A robot mower's long lid hinges at its front end, and this block joins it to the floor of a well in the shell. Take the hinge axis as datum. The floor is 20 mm below it and has an opening 36 mm to each side of the middle; the well's walls stand 48 mm from the middle at 10 mm behind the axis, and 64 mm at 93 mm behind. The lid turns on two 3 mm pins, held in the block 31 mm to each side, where its ribs leave gaps of 4.6 mm. Opened by 90°, its underside stands upright 10 mm behind the axis and must be stopped there. A hand may then push with 20 N at the lid's far end, 378 mm from the axis. A fixed knob, 50 mm across, stands 48 mm behind the axis, and the shell can shift 6 mm toward it. It is outdoors; 20,000 a year.

The push on the open lid decides everything: 20 N × 378 mm = 7.6 N·m. The stop edge lies 15.5 mm below the axis, so it takes about 500 N. That calls for PA6-GF30, moulded in one piece with stop and knuckles.

Screws beside the stop, 9 mm behind the edge on which the block tips, would each be pulled with over 400 N out of a thin floor. So two arms run back past the knob to screws 78 mm behind that edge, where each takes about 50 N. The block becomes an open frame, 3 mm thick, on the strips of floor beside the opening. A rib 3.6 mm wide stiffens each arm and falls from 20 to 9 mm in height.

The front bar is 4 mm deep on a foot of 6 mm, which stays 1 mm from the knob when the shell shifts. The knuckles are 3.6 mm wide, with about 0.5 mm of play on each side. Their bores are 2.98 mm, so grooved pins hold by themselves.

The model, in FreeCAD:

```python
"""Hinge block. The hinge axis runs along y at x = -238, z = 220; x points to the mower's rear, z up, and y = 0 is the middle."""

import math
import FreeCAD as App
import Part
from FreeCAD import Vector

RIB_FILLET = 0.8
WELL_Z = 200
HINGE_X = -238
HINGE_Y = 31
HINGE_Z = 220
HINGE_PIN = 3
BLOCK_BORE = HINGE_PIN - 0.02
KNUCKLE_D = 7.4
KNUCKLE_W = 3.6
LID_NOSE_Z = 210  # the nose dips into the well and stops the open lid
LID_STOP_X, LID_STOP_Z = HINGE_X + HINGE_Z - LID_NOSE_Z, WELL_Z + 4.5
HINGE_FRAME = [(LID_STOP_X + 1, 44), (-208, 51), (-181, 57), (-145, 61), (-145, 51), (-200, 35), (-222, 27)]
HINGE_SCREWS = [(-219, 42), (-150, 56)]
SMALL_PILOT = 2.3


def tan(degrees):
    return math.tan(math.radians(degrees))


def both_sides(half):
    """A closed outline from its right half."""
    return [*half, *((x, -y) for x, y in reversed(half))]


def oblong(x0, x1, y0, y1):
    return [(x0, y0), (x1, y0), (x1, y1), (x0, y1)]


def grown(points, by):
    """A closed counterclockwise outline moved outward."""
    corners = [Vector(x, y, 0) for x, y in points]
    out = []
    for a, b, c in zip(corners[-1:] + corners[:-1], corners, corners[1:] + corners[:1]):
        m = (b - a).normalize().cross(Vector(0, 0, 1))
        n = (c - b).normalize().cross(Vector(0, 0, 1))
        p = b + (m + n) * (by / (1 + m.dot(n)))
        out.append((p.x, p.y))
    return out


def outline(points, z):
    """A closed wire at height z."""
    corners = [Vector(x, y, z) for x, y in points]
    return Part.makePolygon(corners + corners[:1])


def prism(points, root, tip, draft=1):
    """An outline raised from height root to height tip: true to size at its tip, wider at its root."""
    return Part.makeLoft([outline(grown(points, (tip - root) * tan(draft)), root), outline(points, tip)], True, True)


def post(x, y, root, tip, d, draft=1):
    """A boss or a core pin: d across at its tip, wider at its root."""
    height = tip - root
    return Part.makeCone(d / 2 + height * tan(draft), d / 2, height, Vector(x, y, root))


def slab(points, z0, z1):
    return Part.Face(outline(points, z0)).extrude(Vector(0, 0, z1 - z0))


def across(profile, y0=-300, y1=300):
    """An (x, z) profile drawn across the body."""
    corners = [Vector(x, y0, z) for x, z in profile]
    return Part.Face(Part.makePolygon(corners + corners[:1])).extrude(Vector(0, y1 - y0, 0))


def under(hem):
    """All that lies below an (x, z) line."""
    return across([*hem, (hem[-1][0], -50), (hem[0][0], -50)])


def inside_corners(part, z):
    """The level edges at height z from which a wall rises."""
    walls = [face for face in part.Faces if face.BoundBox.ZMax > z + 0.1]
    return [
        edge
        for wall in walls
        for edge in wall.Edges
        if abs(edge.BoundBox.ZMin - z) < 0.01 and abs(edge.BoundBox.ZMax - z) < 0.01
    ]


def on_hinge(d, y0=-HINGE_Y - 7, y1=HINGE_Y + 7):
    return Part.makeCylinder(d / 2, y1 - y0, Vector(HINGE_X, y0, HINGE_Z), Vector(0, 1, 0))


# A frame round the knob: its front bar stops the open lid, and two long arms take the moment into the shell
stop, back, half = LID_STOP_X, LID_STOP_X + 4, KNUCKLE_W / 2
end_x, end_y = HINGE_SCREWS[-1]
bar = [(stop + 0.1, WELL_Z), (stop, LID_STOP_Z), (stop + 0.5, WELL_Z + 8), (back - 0.2, WELL_Z + 8), (back, WELL_Z)]
neck = [(stop + 1, WELL_Z + 1), (stop, LID_STOP_Z), (HINGE_X - 2.7, HINGE_Z - 2.3), (HINGE_X + 0.9, HINGE_Z + 3.5), (back - 0.4, HINGE_Z), (back - 0.2, WELL_Z + 1)]

bar_y = HINGE_FRAME[0][1] - 1
block = slab(both_sides(HINGE_FRAME), WELL_Z, WELL_Z + 3)
block = block.fuse(across(bar).common(prism(oblong(stop - 2, back + 2, -bar_y, bar_y), WELL_Z, WELL_Z + 9)))
for side in (-1, 1):
    y0, y1 = side * HINGE_Y, side * end_y
    knuckle = across(neck).fuse(on_hinge(KNUCKLE_D))
    block = block.fuse(knuckle.common(prism(oblong(HINGE_X - 9, back + 2, y0 - half, y0 + half), WELL_Z, HINGE_Z + 4, 0.5)))
    arm = prism([(back - 1.5, y0 - half + 0.1), (end_x, y1 - half), (end_x, y1 + half), (back - 1.5, y0 + half - 0.1)], WELL_Z + 1, HINGE_Z, 0.5)
    block = block.fuse(arm.common(under([(stop, HINGE_Z), (end_x + 1, WELL_Z + 9)])))
for x, y in HINGE_SCREWS:
    for side in (-1, 1):
        block = block.fuse(post(x, side * y, WELL_Z + 1, WELL_Z + 10, 6.4))
        block = block.cut(post(x, side * y, WELL_Z - 1, WELL_Z + 8.4, SMALL_PILOT - 0.1, 0.6))
block = block.makeFillet(RIB_FILLET, inside_corners(block, WELL_Z + 3)).removeSplitter()
block = block.cut(on_hinge(BLOCK_BORE))

result = block
Part.show(result)
```
